- Output shaft and last wheel of a steering servo. Datum: the wheel's underside, z 0 upward; all in mm.
- Horn: standard 25-tooth, Ø5.9 spline with M3 screw, tip at z 14.8.
- Driving pinion: 9 teeth, module 0.4, 20°, shift 0.35, centre distance 10.14, teeth z −0.4 to 5.4; ratio 41:9.
- Two bearings, 6 × 10 × 2.5: one at z 0 to 2.5, its bore on a fixed post; one at z 7.1 to 9.6, its outer ring in the cover.
- An O-ring seals on the shaft from z 9.6 to 10.4.
- A sensor coupling, 5.08 × 3.68 and 1.8 high, is pressed into the gear and turns with it, seated at z 4.9.
- A Ø1.5 × 5 stop pin stands at radius 6.5, 30° anticlockwise from the coupling's long axis seen from above, tip z 6.8.
- A wheel of radius 6.75 passes at z 5.4 to 6.9, on the pinion's axis.
- Loads: 1.23 N·m; 61 N sideways at the tip.
- 5,000 a year.

One piece joins wheel, shaft and spline, so no joint carries the 1.23 N·m. It is turned from 16MnCr5 bar and hobbed; the wheel is case hardened and both bearing seats are ground.

The wheel has 41 teeth on a 5.1 mm face. The lower bearing sits inside it, in a 10.005 mm seat. Above that, a 5 × 3.6 mm pocket keys the coupling.

The hub is 6.5 mm: enough to shoulder the upper bearing, and, at its foot fillet, still 0.09 mm clear of the passing wheel. The journal is 5.994 mm, so the bearing slides on by hand over the smaller spline.

At the spline's 5.3 mm root, round the M3 hole, torsion is 1,230 / 26.2 = 47 MPa. The spline stands too near the wheel for a hob to run out, so a form tool cuts it from the end.

The stop pin's hole is 1.55 mm, for bonding. A press fit could split the hardened rim.

The part in CadQuery (millimetres):

```python
"""Output gear."""

from math import acos, cos, degrees, pi, radians, sin, tan
import cadquery as cq

EDGE, BEVEL = 0.2, 0.3  # edge breaks and lead-ins


class Gear:
    def __init__(self, module, teeth, shift=0):
        self.module = module
        self.teeth = teeth
        self.shift = shift

    @property
    def tip(self):
        return self.module * (self.teeth + 2 + 2 * self.shift)

    @property
    def root(self):
        return self.module * (self.teeth - 2.5 + 2 * self.shift)


OUTPUT_WHEEL = Gear(0.4, 41)
PRESSURE_ANGLE, BACKLASH = 20, 0.015  # the backlash comes off each gear's teeth
PIN_LEAD = 0.1
SPLINE_TEETH, SPLINE_D, SPLINE_ROOT, SPLINE_TOP, SPLINE_CHAMFER = 25, 5.9, 5.3, 30.2, 0.4
SPLINE_LAND, SPLINE_GAP = 4.4, 2  # degrees across a tooth's tip and across a root
HORN_THREAD, HORN_THREAD_L, HORN_DRILL, HORN_DRILL_L = 3, 5.5, 2.5, 6.5
OUTPUT_FOOT, OUTPUT_FACE, HUB_D, HUB_FILLET = 15.4, 5.1, 6.5, 0.5
BEARING_W = 2.5
UPPER_BEARING = 22.5
OUTER_SHOULDER_D = 9
SHOULDER_H = 0.2
JOURNAL_D = 5.994
LOWER_SEAT_D = 10.005
RING_POCKET_TOP = 26
STOP_R = 6.5
STOP_ANGLE = 30
STOP_HOLE, STOP_PIN_DEPTH = 1.55, 3.3  # a press would split the hardened rim, so the stop pin is bonded; the cover shuts it in
KEY_L = 5
KEY_W = 3.6
KEY_H = 2.2


def polar(radius, angle):
    return (radius * cos(radians(angle)), radius * sin(radians(angle)))


KEY_FOOT = BEARING_W + SHOULDER_H


def teeth(gear):
    """Outline of a gear with involute teeth, one of them on +X."""
    pitch_r, root_r, tip_r = gear.module * gear.teeth / 2, gear.root / 2, gear.tip / 2
    pressure = radians(PRESSURE_ANGLE)
    base_r = pitch_r * cos(pressure)
    thickness = gear.module * (pi / 2 + 2 * gear.shift * tan(pressure)) - BACKLASH

    def half_angle(r):
        roll = acos(min(base_r / r, 1))
        return degrees(thickness / (2 * pitch_r) + tan(pressure) - pressure - tan(roll) + roll)

    step = 360 / gear.teeth
    middle_r = (base_r + tip_r) / 2
    foot, middle, tip = half_angle(base_r), half_angle(middle_r), half_angle(tip_r)
    outline = cq.Workplane("XY").moveTo(*polar(root_r, -foot))
    for k in range(gear.teeth):
        angle = k * step
        outline = (
            outline.lineTo(*polar(base_r, angle - foot))
            .threePointArc(polar(middle_r, angle - middle), polar(tip_r, angle - tip))
            .threePointArc(polar(tip_r, angle), polar(tip_r, angle + tip))
            .threePointArc(polar(middle_r, angle + middle), polar(base_r, angle + foot))
            .lineTo(*polar(root_r, angle + foot))
            .threePointArc(polar(root_r, angle + step / 2), polar(root_r, angle + step - foot))
        )
    return outline.close()


def spline_points():
    step = 360 / SPLINE_TEETH
    tooth = [(SPLINE_ROOT, (SPLINE_GAP - step) / 2), (SPLINE_D, -SPLINE_LAND / 2), (SPLINE_D, SPLINE_LAND / 2), (SPLINE_ROOT, (step - SPLINE_GAP) / 2)]
    return [polar(diameter / 2, k * step + angle) for k in range(SPLINE_TEETH) for diameter, angle in tooth]


def cylinder(diameter, height):
    return cq.Workplane("XY").circle(diameter / 2).extrude(height)


shoulder, top = UPPER_BEARING - OUTPUT_FOOT, SPLINE_TOP - OUTPUT_FOOT
journal_top = RING_POCKET_TOP - OUTPUT_FOOT

spline_chamfer = (
    cq.Workplane("XZ")
    .polyline([(SPLINE_D / 2 - SPLINE_CHAMFER, top), (SPLINE_D / 2 + EDGE, top - SPLINE_CHAMFER - EDGE), (SPLINE_D / 2 + EDGE, top)])
    .close()
    .revolve(360, (0, 0), (0, 1))
)
gear = (
    cq.Workplane("XY", origin=(0, 0, journal_top))
    .polyline(spline_points())
    .close()
    .extrude(top - journal_top)
    .cut(spline_chamfer)
    .union(cylinder(JOURNAL_D, journal_top))
    .union(cylinder(HUB_D, shoulder))
    .union(teeth(OUTPUT_WHEEL).extrude(OUTPUT_FACE))
    .edges(cq.selectors.NearestToPointSelector((0, 0, OUTPUT_FACE)))
    .fillet(HUB_FILLET)
)
gear = (
    gear.faces(">Z")
    .workplane(origin=(0, 0, top))
    .cskHole(HORN_THREAD, HORN_THREAD + 2 * EDGE, 90, HORN_THREAD_L)
    .faces(">Z")
    .workplane(origin=(0, 0, top))
    .hole(HORN_DRILL, HORN_DRILL_L)
)

# Seat of the lower bearing, keyed pocket for the coupling and hole for the stop pin
gear = (
    gear.cut(cylinder(LOWER_SEAT_D, BEARING_W))
    .edges(cq.selectors.NearestToPointSelector((0, 0, 0)))
    .chamfer(BEVEL)
    .cut(cylinder(OUTER_SHOULDER_D, KEY_FOOT))
    .cut(cq.Workplane("XY").slot2D(KEY_L, KEY_W).extrude(KEY_FOOT + KEY_H))
    .copyWorkplane(cq.Workplane("XY", origin=(0, 0, OUTPUT_FACE)))
    .pushPoints([polar(STOP_R, STOP_ANGLE)])
    .cskHole(STOP_HOLE, STOP_HOLE + 2 * PIN_LEAD, 90, STOP_PIN_DEPTH)
)

result = gear
```
